The drip tray under an enrober's infeed belt comes off by hand for washing. Its outer end hangs on two pins. This part holds its inner end to the tank.
- Datum: the axis of an M5 thread in the tank's flat, upright end wall. A thumb screw with a 10 mm collar under its head goes into it.
- The tray's inner edge is turned up as a lip. The lip stands from 78 to 86.5 mm above the datum, with its outer face 1.5 mm from the wall.
- The part stays on the tray when the tray is taken off.
- With the screw in, the tray can't slide back off its pins, which would be a movement straight away from the wall.
- The tray weighs 1.1 kg, and about half of that, 5 N, comes onto this part.
- Chocolate and hot water reach it.
- 40 a year.

The tray's sheet is turned up at this edge, so the same strip can't also run down to the screw. A separate strap does that, laser cut from 1.5 mm stainless 304 and welded to the lip's outer face. The weld closes the lap all round, from below along the tray's bend too, because chocolate and water would stay in an open seam. No bead may stand proud of the strap's face on the wall side.

The thickness comes from the gap. At 1.5 mm the strap fills the space between lip and wall and lies flat on both. A thinner one would be bent toward the wall each time the screw was tightened.

It reaches 86.5 mm above the screw, level with the top of the lip, and 10 mm below it. It is 24 mm wide, so the screw's 10 mm collar bears well within its edges. The hole is 5.5 mm for the M5 screw, and the corners are rounded to 2 mm because hands hold the tray here.

The 5 N runs straight down the strap into the screw, which is next to nothing for a section of 24 × 1.5 mm.

CAD program (CadQuery, mm):

```python
"""Tray strap."""

import cadquery as cq

THIN = 1.5
CLEAR = {3: 3.4, 4: 4.5, 5: 5.5, 6: 6.6, 8: 9, 10: 11}
RIM_Z = 865
TRAY_SCREW = (420, 782)
INFEED_TRAY_Z = RIM_Z - 5
TRAY_LIP = 8.5

strap = (
    cq.Workplane("XY")
    .moveTo(-12, -10)
    .rect(24, INFEED_TRAY_Z + TRAY_LIP - TRAY_SCREW[1] + 10, centered=False)
    .extrude(THIN)
    .edges("|Z")
    .fillet(2)
    .faces(">Z")
    .workplane(origin=(0, 0, 0))
    .hole(CLEAR[5])
)

result = strap
```
